We clamp a drone's frame with M5 bolts that run vertically through aluminium box members, most of them between two deck plates. The boxes are 50 mm high outside with 2 mm walls, and the narrowest is 16 mm wide inside. Tightened, a bolt pulls with about 4.5 kN, which would cave the walls in.

Design the piece that carries this force inside the box. One wall keeps its 5.5 mm bolt hole. The hole in the opposite wall may be opened to suit you, and a deck, a bracket, a foot or the bolt's own 8.5 mm head lies flat on that wall. The piece must go in through the opened hole. The inside gets damp. There are 43 in each aircraft, 1,720 a year.

A plain tube round the bolt does this. It stands on the inside of the wall with the small hole and passes through the other one, so its length is 50 - 2 = 48 mm and it ends flush with that wall's outside. The hole there is opened to 8.2 mm, which lets the 8 mm tube in and is still covered by the bolt's 8.5 mm head. Whatever lies there then presses straight on the tube, and the opened wall is spared the clamp force.

The bore is 5.6 mm, an easy fit on an M5 bolt. With 8 mm outside, the wall is 1.2 mm and the section 25.6 mm². At 4.5 kN that is 176 MPa, below the roughly 240 MPa yield of 6061-T6. It also leaves 4 mm to each side wall of the narrowest box.

It is turned and parted off to length, then tumbled to take off the burrs. Both ends are square and identical, so it can't go in the wrong way up.

The model, in CadQuery:

```python
"""Crush tube."""

import cadquery as cq

BOX = 50
BOX_WALL = 2
CRUSH_D, CRUSH_WALL, CRUSH_L = 8, 1.2, BOX - BOX_WALL  # tubes that bear the through bolts' load

bore = CRUSH_D - 2 * CRUSH_WALL

result = cq.Workplane("XY").circle(CRUSH_D / 2).circle(bore / 2).extrude(CRUSH_L)
```
